In an exoskeleton's ankle actuator a ball nut drives a push rod up and down, and this part ties the two together and guides them. Datum: the screw's axis at the rod pivot's height. The nut has a 24 mm body and two M4 flange screws on a 32 mm circle, left and right. The pivot lies 17 mm in front of the axis and 31 mm to one side, left and right in equal numbers; its ball is 18 mm wide on an M8 screw. Rail sliders, 27 mm wide and 34.7 mm long, offer their faces 32 mm in front of the axis, each with four M3 threads on 20 × 15 mm. From 7 mm above the pivot upward the part passes through a gap 30 mm wide, and must stay 24.5 mm in front of the axis. The rod pushes and pulls with 1.4 kN. 200 a year.

The rod pulls beside the screw: 1.4 kN × 31 mm is 43 Nm, which would bend the screw. Two sliders take it instead. Set 36 mm apart, almost touching, they see about 1.2 kN each sideways. The pivot also lies 17 mm in front of the screw: that adds 24 Nm, or about 0.7 kN on each slider, toward its rail or off it.

The shape is an L milled from 7075-T6. A 7 mm plate, 28 mm wide and 68 mm high, lies on the sliders and fits the gap. Its eight M3 screws are countersunk so that nothing catches on the way through.

At the foot a block 14 mm thick and 44 mm wide reaches back round the nut. Its flanks, 22 mm from the axis, put the 18 mm ball's centre at the required 31 mm. Both flanks have an M8 thread, 14 mm deep, so one part serves left and right. The nut's bore leaves 3 mm of wall at the back. All seats can be reached from straight directions.

CAD program (build123d, mm):

```python
"""Bridge. Ties two rail sliders to the ball nut and the rod; origin at the height of the rod's pivot, 134 mm in front of the screw's axis; y points back, z up."""

import math
from build123d import *

LEAD_IN = 0.5
PITCH = {2.5: 0.45, 3: 0.5, 4: 0.7, 5: 0.8, 6: 1, 8: 1.25, 10: 1.5, 12: 1.75, 16: 1.5}
TAP_DRILL = {2.5: 2.05, 3: 2.5, 4: 3.3, 5: 4.2, 6: 5, 8: 6.8, 10: 8.5, 12: 10.2, 16: 14.5}
CLEARANCE = {2.5: 2.9, 3: 3.4, 4: 4.5, 5: 5.5, 6: 6.6, 8: 9, 10: 11}
CALF_Y = (82, 90)
SCREW_Y = 134
CARRIAGE = (27, 13, 34.7)
CARRIAGE_HOLES = (20, 15)
RAIL_Y = CALF_Y[1] - 1
BRIDGE_Y, BRIDGE_PLATE, BRIDGE_HALF, BRIDGE_WALL, CARRIAGE_Z = RAIL_Y + CARRIAGE[1], 7, 22, 14, (19, 55)
BALL_NUT = 24
BALL_NUT_CIRCLE = 32
PIVOT_Y = 117
X, Y, Z = Vector(1, 0, 0), Vector(0, 1, 0), Vector(0, 0, 1)
CUT = Mode.SUBTRACT


def circle_of(diameter, count, start=0.0):
    """Points of a bolt circle."""
    turns = [math.radians(start + 360 * k / count) for k in range(count)]
    return [(diameter / 2 * math.cos(a), diameter / 2 * math.sin(a)) for a in turns]


def on_y(y, points):
    return [Vector(x, y, z) for x, z in points]


def rounding(before, corner, after):
    """Start, middle and end of the arc at a corner (u, v, radius), and its turn to the left in radians."""
    a, b, c = (Vector(p[0], p[1]) for p in (before, corner, after))
    radius = corner[2] if len(corner) > 2 else 0
    into, out = (b - a).normalized(), (c - b).normalized()
    turn = math.atan2(into.cross(out).Z, into.dot(out))
    leg = radius * math.tan(abs(turn) / 2)
    middle = b + (out - into).normalized() * (radius / math.cos(turn / 2) - radius) if radius else b
    return b - into * leg, middle, b + out * leg, turn


def outline(corners):
    """A face through corners (u, v) or (u, v, radius)."""
    corners = list(corners)
    if sum(a[0] * b[1] - a[1] * b[0] for a, b in zip(corners, corners[1:] + corners[:1])) < 0:
        corners.reverse()
    arcs = [rounding(corners[k - 1], c, corners[(k + 1) % len(corners)]) for k, c in enumerate(corners)]
    edges = []
    for (start, middle, end, _), following in zip(arcs, arcs[1:] + arcs[:1]):
        if (end - start).length > 1e-6:
            edges.append(Edge.make_three_point_arc(start, middle, end))
        if (following[0] - end).length > 1e-6:
            edges.append(Edge.make_line(end, following[0]))
    return Face(Wire(edges))


def rect(u0, u1, v0, v1, radius=0):
    return outline([(u0, v0, radius), (u1, v0, radius), (u1, v1, radius), (u0, v1, radius)])


def extrude_y(sketch, y0, y1, mode=Mode.ADD):
    """Extrudes a sketch in (x, z)."""
    return extrude(Plane.XZ.offset(-y0) * sketch, y1 - y0, dir=Y, mode=mode)


def extrude_z(sketch, z0, z1, mode=Mode.ADD):
    return extrude(Plane.XY.offset(z0) * sketch, z1 - z0, dir=Z, mode=mode)


def sink(points, way, profile):
    """Cuts a hole of the profile (diameter, depth) along way at each point."""
    corners = [(0, profile[0][1]), *((d / 2, z) for d, z in profile), (0, profile[-1][1])]
    tool = Solid.revolve(Plane.XZ * outline(corners), 360, Axis.Z)
    with Locations(*[Plane(p, z_dir=way) for p in points]):
        add(tool, mode=CUT)


def drilled(points, way, diameter, depth):
    sink(points, way, [(diameter, 0), (diameter, depth)])


def bored(points, way, diameter, depth):
    """A seat with a lead-in."""
    sink(points, way, [(diameter + 2 * LEAD_IN, 0), (diameter, LEAD_IN), (diameter, depth)])


def tapped(points, way, size, depth):
    """A blind thread, drilled three pitches deeper."""
    sink(points, way, [(size, 0), (size, depth), (TAP_DRILL[size], depth), (TAP_DRILL[size], depth + 3 * PITCH[size])])


def countersunk(points, way, size, depth):
    """For an ISO 10642 head."""
    head = 2.24 * size
    sink(points, way, [(head, 0), (CLEARANCE[size], (head - CLEARANCE[size]) / 2), (CLEARANCE[size], depth)])


def carriage_holes(z=0.0):
    return [(x * CARRIAGE_HOLES[0] / 2, z + k * CARRIAGE_HOLES[1] / 2) for x in (-1, 1) for k in (-1, 1)]


half, top = BRIDGE_WALL / 2, BRIDGE_Y + BRIDGE_PLATE
with BuildPart() as p:
    extrude_y(rect(-14, 14, 0, CARRIAGE_Z[1] + 13, 3), BRIDGE_Y, top)
    extrude_z(rect(-BRIDGE_HALF, BRIDGE_HALF, BRIDGE_Y, SCREW_Y + 15), -half, half)
    bored([(0, SCREW_Y, -half)], Z, BALL_NUT, BRIDGE_WALL)
    drilled([(x, SCREW_Y + y, -half) for x, y in circle_of(BALL_NUT_CIRCLE, 2)], Z, 4, BRIDGE_WALL)
    for side in (-1, 1):
        tapped([(side * BRIDGE_HALF, PIVOT_Y, 0)], -side * X, 8, 14)
    countersunk(on_y(top, [q for z in CARRIAGE_Z for q in carriage_holes(z)]), -Y, 3, BRIDGE_PLATE)

result = p.part
```
